The main camera of an underwater vehicle looks out through this flat window. It works at 300 m (3.0 MPa) and is tested at 4.5 MPa. One to a vehicle, 40 a year.

- The housing, of black anodised aluminium, has a 50 mm bore that ends in a flat seat, open to 32 mm in the middle. The lens needs the central 28 mm clear.
- The seal is an O-ring of 2 mm cord against the bore's smooth wall; the housing has no groove for it.
- A threaded ring keeps the window in at the surface and leaves up to 12 mm for its thickness. At depth the sea presses the window onto its seat.
- The window is put in from the front, and must come out again for a new seal.
- Sea water, sunlight on deck, knocks from handling.

Acrylic is clear and tough, and it can be turned and polished, which suits 40 a year better than ground glass with a groove.

Over the 32 mm opening, a 10 mm disc bends at test pressure with about 1.26 × 4.5 × (16/10)² = 14.5 MPa, a small part of acrylic's strength of some 70 MPa. The sea's push of 8.8 kN rests on the seat ring at 8.3 MPa.

The O-ring's groove is in the window's edge, at mid-thickness and away from both faces. It is 2.65 mm wide and 1.6 mm deep from the bore, which squeezes the cord by a fifth. The disc is turned to 49.8 mm, 0.2 mm smaller than its bore, with the groove's floor at 46.8 mm. With only 0.05 mm of play it would still slide in by hand at 20 °C, but that is too little for sunlight on deck: acrylic grows by 70 millionths per kelvin and the aluminium housing by 23, so at 60 °C the disc gains 50 × 0.000047 × 40 = 0.09 mm on its bore and would jam by 0.04 mm, and the water that acrylic takes up swells it further. The play of 0.2 mm leaves 0.11 mm at 60 °C for that swelling, and the gap of 0.1 mm a side is still small enough for the seal at 4.5 MPa. A 0.5 mm chamfer on the inner edge leads it in. Both faces are polished after turning.

The part in CadQuery (millimetres):

```python
"""Camera window."""

import cadquery as cq

GROOVE_W = 2.65
GROOVE_H = 1.6
SLIP = 0.2  # the window is so much smaller than its bore, as acrylic outgrows aluminium in the sun
LEAD = 0.5
WINDOW_D = 50
WINDOW_T = 10


def ring_groove(bore, z):
    """The corners of an O-ring groove in a spigot for that bore, in rising z."""
    return [((bore - SLIP) / 2, z), (bore / 2 - GROOVE_H, z), (bore / 2 - GROOVE_H, z + GROOVE_W), ((bore - SLIP) / 2, z + GROOVE_W)]


d = WINDOW_D
thick = WINDOW_T

r = (d - SLIP) / 2
result = (
    cq.Workplane("XZ")
    .polyline([(0, 0), (r - LEAD, 0), (r, LEAD), *ring_groove(d, (thick - GROOVE_W) / 2), (r, thick), (0, thick)])
    .close()
    .revolve(360, (0, 0), (0, 1))
)
```
